This pipe leads the diesel's exhaust from the silencer up to the roof. The silencer lies crosswise; measure heights from its axis and distances from the outer face of its outlet end plate, which is 2 mm thick.

The pipe leaves through that plate 50 mm below the axis. It ends upright, 118 mm out from the plate and 240 mm above the axis, in a roof opening that leaves 44 mm from the pipe's centre at the tightest. The roof's top is at 250 mm. A bought rain cap for 60 mm pipe clamps on within the last 30 mm.

Behind the plate is the silencer's last chamber, 130 mm long. Gas enters it by a tube 50 mm above the axis, which ends 80 mm from the plate's inner face. The rest of the exhaust line has a 54 mm bore. The side wall's lining is 266 mm out.

Expect hot gas, condensate and rain for twenty years. We build 300 sets a year.

I bend the pipe in one piece from 60 x 3 mm S235 tube. It fits the rain cap and keeps the line's 54 mm bore, and there is no mitred seam to rust or to disturb the gas.

The bend has a 90 mm radius, 1.5 times the diameter. That leaves 118 − 90 = 28 mm of straight pipe outside the end plate for the weld. A radius of twice the diameter, 120 mm, would begin at the plate's inner face.

The pipe reaches 70 mm into the last chamber. Its mouth is then near the middle, where the chamber's first lengthwise resonance has little pressure to pass on. It also lies 100 mm lower than the incoming tube, so the gas cannot blow straight through.

The upper end stops 10 mm below the roof's top, so the pipe itself does not stand out.

Bending thins the outer wall to about 3 × 90 / 120 = 2.3 mm, which still leaves something for rust. Heat-resistant paint protects the outside.

The model, in FreeCAD:

```python
"""Tail pipe.

The origin is on the silencer's axis, 182 mm inside the outer face of its outlet end plate.
y points out through the plate, z up. SILENCER_Z and TAIL_TOP are heights above the floor.
"""

import FreeCAD as App
import Part
from FreeCAD import Vector

EXHAUST_D = 60
EXHAUST_WALL = 3
EXHAUST_BEND = 90
SILENCER_Y1 = 180
SILENCER_Z = 1000
TAIL_Y, TAIL_DROP, TAIL_TOP = 300, 50, 1240

EXHAUST_BORE = EXHAUST_D - 2 * EXHAUST_WALL
TAIL_WAY = [
    Vector(0, SILENCER_Y1 - 70, -TAIL_DROP),
    Vector(0, TAIL_Y, -TAIL_DROP),
    Vector(0, TAIL_Y, TAIL_TOP - SILENCER_Z),
]
start, corner, end = TAIL_WAY

# Ring section at the start of the pipe, facing along y
outer = Part.Face(Part.Wire(Part.makeCircle(EXHAUST_D / 2, start, Vector(0, 1, 0))))
inner = Part.Face(Part.Wire(Part.makeCircle(EXHAUST_BORE / 2, start, Vector(0, 1, 0))))
section = outer.cut(inner).Faces[0]

# Level run, bend about an axis along x, then the upright run
level = Vector(0, corner.y - EXHAUST_BEND - start.y, 0)
upright = Vector(0, 0, end.z - corner.z - EXHAUST_BEND)
bend_centre = corner + Vector(0, -EXHAUST_BEND, EXHAUST_BEND)

bend_start = section.translated(level)
bend_end = bend_start.rotated(bend_centre, Vector(1, 0, 0), 90)

level_run = section.extrude(level)
bend = bend_start.revolve(bend_centre, Vector(1, 0, 0), 90)
upright_run = bend_end.extrude(upright)

result = level_run.multiFuse([bend, upright_run]).removeSplitter()
Part.show(result)
```
